- The open-topped box of a drone's removable battery; a lid closes it for good. 100,000 a year.
- Datum: on the ground under the bay's middle; x to the left, y aft, z up, in mm.
- Bay: 27.8 x 57.9, open below at z 8.5. Its right wall has a groove 2.4 wide at y -9.5, out to x -15.1, so that a reversed pack can be refused.
- Lid: underside at z 24.3; its lips reach 2 down inside. The two rear ones, and a tongue over each ear of the circuit board, reach 3 down and hold the board on its seats.
- Pouch cell: 25 x 50 x 10, 24.5 g, middle at y -2.3. It needs 1.5 to swell, and nothing hard may press on it. Tape holds it to the case, and a foam pad 21 x 21 x 1 lies on it under the circuit board.
- Circuit board: 24.6 x 25.8 x 0.8, underside at z 20.5, middle at y 14.7. Two ears reach x ±13.6 between y 1.8 and 5.3.
- A power plug is pushed down on the board at y 25.
- Micro-USB socket on the board's left edge at y 17.3.
- Drop load from the cell: 24 N.

Space in the bay is the main limit, so the walls are 1.0 mm, in injection moulded ABS that can be cemented to a lid of the same plastic. The case is 27.5 x 57.6 mm outside, which leaves 0.15 mm of play on each side. Its floor starts at z 7.7 and its rim is at 24.3.

A rib on the right side, 1.8 mm wide and 1.2 mm high, runs in the bay's groove. Turned round, the pack meets a plain wall and won't enter.

The cell lies on the floor with its top at z 18.7, 1.8 mm under the board, so it can swell. The foam pad between them must be soft enough to yield from 1.0 to 0.3 mm when the cell has swollen by 1.5. The board must not rest on the cell. Its ears sit in two notches in the side walls, and its rear end lies on three ribs behind the cell. These take the plug's push straight to the floor and keep the cell away from the solder joints.

An 8.2 mm notch in the left wall opens to the USB socket. The notches run out at the rim, so they need no side pins.

CAD program (CadQuery, mm):

```python
"""Battery case."""

import math
import cadquery as cq

SHUT_OFF = 3.0  # the lean of window edges and seams along which the halves of a mould shut on each other
CORNER_R, ROOT_R = 0.5, 0.3  # inside radii between walls, and at the roots of ribs
BELLY = 8.5
BAY_Y = 15.5
PACK_HALF = (13.75, 28.8)
PACK_FLOOR = 7.7
PACK_RIM = 24.3
PACK_WALL = 1.0
PACK_KEY = (-9.5, 1.8, 1.2)  # a rib on the right side only: its place along the pack, width, height
CELL = (25.0, 50.0, 10.0)
CELL_SHIFT = -2.3
PACK_BOARD, PACK_BOARD_AT, PACK_EAR, PACK_RIBS = (24.6, 25.8, 0.8), (0, 30.2, 20.5), (1.3, 3.5), (-4.9, 0, 4.9)
USB_Y = 2.6


def slope(angle):
    return math.tan(math.radians(angle))


def prism(x0, x1, y0, y1, start, end, draft, radius=0.0):
    """A rectangle at height start, drawn out to height end; it narrows toward the end by the draft."""

    def section(height, inset):
        sketch = cq.Sketch().rect(x1 - x0 - 2 * inset, y1 - y0 - 2 * inset)
        if radius:
            sketch = sketch.vertices().fillet(radius - inset).reset()
        return sketch.moved(cq.Location(cq.Vector((x0 + x1) / 2, (y0 + y1) / 2, height)))

    return (
        cq.Workplane("XY")
        .placeSketch(section(start, 0), section(end, abs(end - start) * slope(draft)))
        .loft(ruled=True)
    )


def usb_notch():
    y = PACK_BOARD_AT[1] + USB_Y - BAY_Y
    return prism(PACK_HALF[0] - 2, PACK_HALF[0] + 3, y - 4.1, y + 4.1, PACK_BOARD_AT[2] + PACK_BOARD[2] - 0.2, PACK_RIM + 1, -SHUT_OFF)  # micro-USB B


EAR_Y = [y - PACK_BOARD[1] / 2 + PACK_BOARD_AT[1] - BAY_Y for y in (0, PACK_EAR[1])]


def ear_notch():
    return prism(PACK_HALF[0] - 2, PACK_HALF[0] + 1, EAR_Y[0] - 0.1, EAR_Y[1] + 0.1, PACK_BOARD_AT[2], PACK_RIM + 1, -SHUT_OFF)


(x, y), (at, width, height) = PACK_HALF, PACK_KEY
inner_x, inner_y = x - PACK_WALL, y - PACK_WALL

case = prism(-x, x, -y, y, PACK_RIM, PACK_FLOOR, 0.5, 1.6).faces("<Z").edges().fillet(1.4)
case = case.union(prism(-x - height, 0.7 - x, at - width / 2, at + width / 2, PACK_RIM, BELLY + 0.2, 0.5))
pocket = prism(-inner_x, inner_x, -inner_y, inner_y, PACK_RIM, PACK_FLOOR + PACK_WALL, 0.5, 1.8 - PACK_WALL)
case = case.cut(pocket.faces("<Z").edges().fillet(CORNER_R))

# Ribs behind the cell take the plug's push from under the socket, and keep the cell from its solder tails
start = CELL_SHIFT + CELL[1] / 2 + 0.3
for rib in PACK_RIBS:
    case = case.union(prism(rib - 0.5, rib + 0.5, start, y - 0.6, PACK_BOARD_AT[2], PACK_FLOOR + PACK_WALL / 2, -0.5))


def at_rib_root(edge):
    """Whether an edge joins a rib to the floor or to the end wall."""
    c = edge.Center()
    return (
        any(abs(c.x - rib) < 0.7 for rib in PACK_RIBS)
        and start - 0.5 < c.y < y - 0.8
        and PACK_FLOOR + PACK_WALL / 2 < c.z < PACK_BOARD_AT[2] + 0.1
        and (c.z < PACK_FLOOR + PACK_WALL + 0.3 or c.y > inner_y - 0.8)
    )


case = case.edges().filter(at_rib_root).fillet(ROOT_R)
case = case.cut(usb_notch()).cut(ear_notch()).cut(ear_notch().mirror("YZ"))

result = case
```
